The exciter's rotating winding sends three-phase current to diodes on the same shaft, which feed the main field with 30 A. It turns at 1,500 rpm inside eight fixed poles, whose bore is 182. Its laminated core is 45 long with 24 insulated slots. Each slot is 7 wide at radius 66 and 12 wide at radius 86. Six holes of 12, on a circle of 104, run through the core for air and for two field leads, and must stay open. Measured from the core's nearer face, the diodes' disc stands 40 behind, and the main stator's end turns 60 in front. The leads come out toward the diodes. Class H heat; 200 a year.

Twenty-four slots over eight poles and three phases make one slot a pole and phase, a simple winding that is laid into the core by hand. For 30 A of direct current a bridge draws 0.816 × 30 = 24.5 A a phase.

Each slot takes 16 conductors of four 1.25 mm wires. One conductor has 4.9 mm², so it runs at 5 A/mm². The copper fills 79 of the slot's 190 mm², or 0.41, which a hand-laid winding can reach.

The end turns are formed into rings, 120 inside and 175 outside. That keeps them 2 mm off the edge of the air holes and 3.5 mm inside the poles' bore. They start 3 mm from the core and end 22 mm from it, so 18 mm remains before the diodes' disc for the leads. Baked varnish holds the turns at speed.

The model, in CadQuery:

```python
"""Armature winding."""

import cadquery as cq

EXCITER_STACK = 45
ARMATURE_SLOTS, ARMATURE_SLOT, ARMATURE_OVERHANG = 24, [(66, -3.5), (86, -6), (86, 6), (66, 3.5)], 22


def ring(start):
    """One end ring of the winding, extruded along the x axis."""
    return (
        cq.Workplane("YZ", origin=(start, 0, 0))
        .circle(outside / 2)
        .circle(inside / 2)
        .extrude(ARMATURE_OVERHANG - 3)
    )


inside, outside = 2 * ARMATURE_SLOT[0][0] - 12, 2 * ARMATURE_SLOT[1][0] + 3

bar = cq.Workplane("XY").polyline(ARMATURE_SLOT).close().extrude(EXCITER_STACK + 6).val()
spokes = (
    cq.Workplane("YZ", origin=(-3, 0, 0))
    .polarArray(0, 0, 360, ARMATURE_SLOTS)
    .eachpoint(lambda loc: bar.moved(loc), useLocalCoordinates=True)
)

winding = ring(-ARMATURE_OVERHANG).union(spokes).union(ring(EXCITER_STACK + 3))

result = winding
```
